- Swings one breaker pole's contact fingers through 22°, close to 1600 A. 3000 a year, three per breaker.
- Datum, contacts closed: pivot axis; y toward the contacts, z away from the straps, whose face lies at z -22.3.
- The pivot pin, 10 mm, runs through a block 86 mm wide. A second 10 mm pin, at y -29.5, z 10.4, stops the fingers' tails.
- A 30 mm square crossbar seats at z 33, centred on y -7. Its M6 screws, at x ±28, thread into this part.
- In the middle pole a 12 mm wide rib also seats at z 33, with M6 screws at y 18 and 72. It takes up to 2300 N from the toggle, by estimate. The toggle's links, 19 mm over both, run down beside it round y 45.
- The contact springs' holder hangs underneath, on 4.6 mm pegs at x ±24, y 88.
- Side plates stand 108 mm apart; pin ends and clips need 3.2 mm a side.
- Between the straps, from y 24 to 86, the breaker's base rises to z -19.

Both pins need a bearing at each side of the fingers, and crossbar, rib and springs need a flat seat, so this is a channel: a web with two sides. I laser-cut and bend it from 5 mm stainless 304, which is hardly magnetic and so heats little beside 1600 A. The pin holes are reamed after bending, so that they line up.

It is 97 mm wide outside and 87 mm inside. That clears the pivot block by 0.5 mm a side and leaves room for the clips.

A 30 x 35 mm window lets the links through, and the rib bridges it. On the contact side a strip 35.5 mm wide remains, 28.9 mm at the screw hole. The sides are free below, so I don't count on them to hold its ends. Half the load comes down at the rib's two edges, each 40 mm from the middle of a side, and bends the strip with 575 x 40 = 23,000 N mm: 191 MPa. That is only just under the 205 MPa at which 304 may yield. In 3 mm sheet it would be 530 MPa, far past it.

The sides end at z -15, 7.3 mm clear of the straps and 4 mm clear of the base when closed. All three poles use the same part, though only the middle one needs the window.

The model, in CadQuery:

```python
"""Contact carrier."""

import math

import cadquery as cq

SCREW_D = 6
M6_CLEAR = 6.6
FINGER_TAIL_H = 8
FINGER_STOP_Y = -30
MAIN_WIPE = 2.7
PIN_D = 10
CARRIER_HALF, CARRIER_TOP, CARRIER_T = 48.5, 33, 5  # its web bears the toggle's 2300 N
CROSSBAR_Y = -7
CROSSBAR_SCREW_X = 28
RIB_SCREW_YS = (18, 72)
CONTACT_SPRING_Y = 88
SHIELD_PEG_X = 24
SHIELD_PEG_D = 5
POLE_PIVOT, DRIVE_PIN = cq.Vector(-50, 35), cq.Vector(-5, 57)


def turned(point, angle):
    x, y = point
    a = math.radians(angle)
    return x * math.cos(a) - y * math.sin(a), x * math.sin(a) + y * math.cos(a)


FINGER_STOP = turned((FINGER_STOP_Y, (FINGER_TAIL_H + PIN_D) / 2), -MAIN_WIPE)


def block(width, height, r):
    """A long block standing on the channel's open side, its top edges rounded."""
    return (
        cq.Workplane("XY", origin=(0, 0, CARRIER_TOP - 65))
        .box(width, 200, height, centered=(True, True, False))
        .edges("|Y and >Z")
        .fillet(r)
    )


top, t = CARRIER_TOP, CARRIER_T
web = cq.Workplane("XY", origin=(0, 0, top))

channel = block(2 * CARRIER_HALF, 65, 2 * t).cut(block(2 * (CARRIER_HALF - t), 65 - t, t))

side = (
    cq.Workplane("YZ")
    .polyline([(-24, top), (-24, 19), (-40, 19), (-40, 0), (-6, -15), (70, -15), (98, -4), (98, top)])
    .close()
    .extrude(CARRIER_HALF, both=True)
    .edges("|X")
    .filter(lambda e: e.Center().z < -1 or e.Center().y < -30)
    .fillet(8)
    .edges(cq.selectors.NearestToPointSelector((0, -24, 19)))
    .fillet(3)
)

pins = (
    cq.Workplane("YZ")
    .pushPoints([(0, 0), FINGER_STOP])
    .circle(PIN_D / 2)
    .extrude(CARRIER_HALF, both=True)
)

# window for the lower links
window = (
    cq.Workplane("XY", origin=(0, (DRIVE_PIN - POLE_PIVOT).x, top))
    .rect(30, 35)
    .extrude(-t)
    .edges("|Z")
    .fillet(3)
)

result = (
    channel.intersect(side)
    .cut(pins)
    .cut(window)
    .copyWorkplane(web)
    .pushPoints([(-CROSSBAR_SCREW_X, CROSSBAR_Y), (CROSSBAR_SCREW_X, CROSSBAR_Y)])
    .hole(SCREW_D, t)
    .copyWorkplane(web)
    .pushPoints([(0, y) for y in RIB_SCREW_YS])
    .hole(M6_CLEAR, t)
    .copyWorkplane(web)
    .pushPoints([(-SHIELD_PEG_X, CONTACT_SPRING_Y), (SHIELD_PEG_X, CONTACT_SPRING_Y)])
    .hole(SHIELD_PEG_D, t)
)
```
